Four posts join a shaking platform to the removable tray above it. With 1,000 instruments a year that makes 4,000 posts.

Take the platform's top face as z = 0. The platform is 4 mm thick, and an M4 x 10 screw comes up through it into each post. The tray rests at z 19. Above that it has a locating hole of 6.8 mm diameter and 6.5 mm depth, then its deck at z 28. From there a hand-turned M4 screw reaches down to z 20.

An electrical plug under the tray engages over the last 4 mm as the tray is lowered, and the posts must have lined the tray up before that. Each post passes through a fixed 15 mm hole while it circles on a 1 mm radius, so it can't be thicker than 13 mm. A hand may press on the tray with 100 N. Spilled buffer and 70% ethanol reach the posts.

Spills and frequent unscrewing point to stainless steel, and 303 turns well from bar.

The body is 10 mm thick, which leaves 1.5 mm to the fixed hole all round its circle. At 19 mm it steps down to a pilot of 6.4 mm, and the tray rests on that shoulder. The pilot is 6 mm long, so it enters the tray 2 mm before the plug starts to engage. Its chamfered tip finds the hole, and 0.2 mm of room a side lets the tray drop on without jamming.

Each post is drilled through and tapped M4, 8 mm deep from both ends. The lower screw uses 6 mm of that. The hand screw overlaps the upper thread by 5 mm, more than one diameter.

The model, in CadQuery:

```python
"""Post."""

import cadquery as cq

BASE_Z = 75
POST_D = 10
POST_THREAD = 8
PILOT_D = 6.4
PILOT_H = 6
PLATFORM_Z = 52
PLATFORM_T = 4
PLATFORM_TOP = PLATFORM_Z + PLATFORM_T
POST_H = BASE_Z - PLATFORM_TOP


def turned(outline):
    """A round piece from its (diameter, z) corners."""
    return (
        cq.Workplane("XZ")
        .polyline([(d / 2, z) for d, z in outline])
        .close()
        .revolve(360, (0, 0, 0), (0, 1, 0))
    )


def pilot_outline():
    """(diameter, z) from the post's upper end down to its shoulder."""
    top = POST_H + PILOT_H
    return [(PILOT_D - 1.4, top), (PILOT_D, top - 1), (PILOT_D, POST_H), (POST_D, POST_H)]


h, thread = POST_H + PILOT_H, POST_THREAD

result = turned([(4, 0), (POST_D, 0), *pilot_outline()[::-1], (4, h), (4, h - thread), (3.3, h - thread), (3.3, thread), (4, thread)])
```
